A drone's battery pack stands upright in an open cage. This part is the floor of that cage. 200 a year.

Datum: the middle of the surface the pack stands on; x across, y fore and aft, z up.

- The pack weighs 10 kg and its foot measures 170 mm in x and 104 mm in y. Allow for a 4 g landing, 392 N.
- Two upright side sheets have their inner faces at x = ±100. They are 118 mm long in y and start at z = 6.
- Each sheet offers two 4.5 mm holes at y = ±36, z = 15. The floor hangs from these.
- Anything inside the sheets must stay clear of the pack's sides.
- Spray water with detergent gets in and must not stand under the pack.

The floor has to hang from two walls, so I make it a shallow U from one sheet: laser cut, with both ends bent up. 5052-H32 bends well and stands the wet; it is anodised. The ends lie against the inner faces of the side sheets, 200 mm over all, and rise to z = 24, which leaves 9 mm above the bolts' centres. Their inner faces are 12 mm from the pack, enough for lock nuts.

Two windows of 64 × 76 mm let water out and save about 80 g. They leave a 20.8 mm strip along each long edge. The span is 194 mm. If the landing load were spread evenly over the pack's 170 mm foot, it would bend the two strips with 392 × (194/4 − 170/8) = 10,700 N mm. At 3.04 mm thick that gives 167 MPa, below the sheet's yield of about 190 MPa. A stiff pack bears nearer the ends, so the real stress is lower. The inside bend radius is 4 mm.

The part in CadQuery (millimetres):

```python
"""Cage tray. The surface that the pack stands on is drawn at z = 350."""

import cadquery as cq

CLEAR = {3: 3.4, 4: 4.5, 5: 5.5, 6: 6.6}
RAIL_END = 245
MEMBER_T = 2.28
BAY_Y = 107  # where the room for the cage begins, from the drone's middle
CAGE_X = 100
CAGE_T = 3.04
CAGE_R = 4
CAGE_FLOOR = 350
CAGE_LENGTH = RAIL_END - MEMBER_T - BAY_Y
CAGE_WEB = CAGE_LENGTH - 2 * (CAGE_R + CAGE_T) - 4
CAGE_CORNER = 6
CAGE_FLOOR_WINDOW = (40, 64, 76)  # middle, length, width
CAGE_LAP = (356, 365, 374)  # foot of the sides, bolts, top of the tray
GUIDE_SCREW = 36
SIDES = (-1, 1)


def rounded_block(half_width, bottom, radius):
    """Block from bottom to the top of the tray, its lower long edges rounded."""
    return (
        cq.Workplane("XY", origin=(0, 0, bottom))
        .box(2 * half_width, CAGE_WEB, CAGE_LAP[2] - bottom, centered=(True, True, False))
        .edges("|Y and <Z")
        .fillet(radius)
    )


inner = CAGE_X - CAGE_T
tray = rounded_block(CAGE_X, CAGE_FLOOR - CAGE_T, CAGE_R + CAGE_T).cut(
    rounded_block(inner, CAGE_FLOOR, CAGE_R)
)

windows = (
    cq.Workplane("XY", origin=(0, 0, CAGE_FLOOR))
    .pushPoints([(side * CAGE_FLOOR_WINDOW[0], 0) for side in SIDES])
    .rect(*CAGE_FLOOR_WINDOW[1:])
    .extrude(-CAGE_T)
    .edges("|Z")
    .fillet(CAGE_CORNER)
)

guide_holes = (
    cq.Workplane("YZ")
    .pushPoints([(side * GUIDE_SCREW, CAGE_LAP[1]) for side in SIDES])
    .circle(CLEAR[4] / 2)
    .extrude(1.5 * CAGE_X, both=True)
)

result = tray.cut(windows).cut(guide_holes)
```
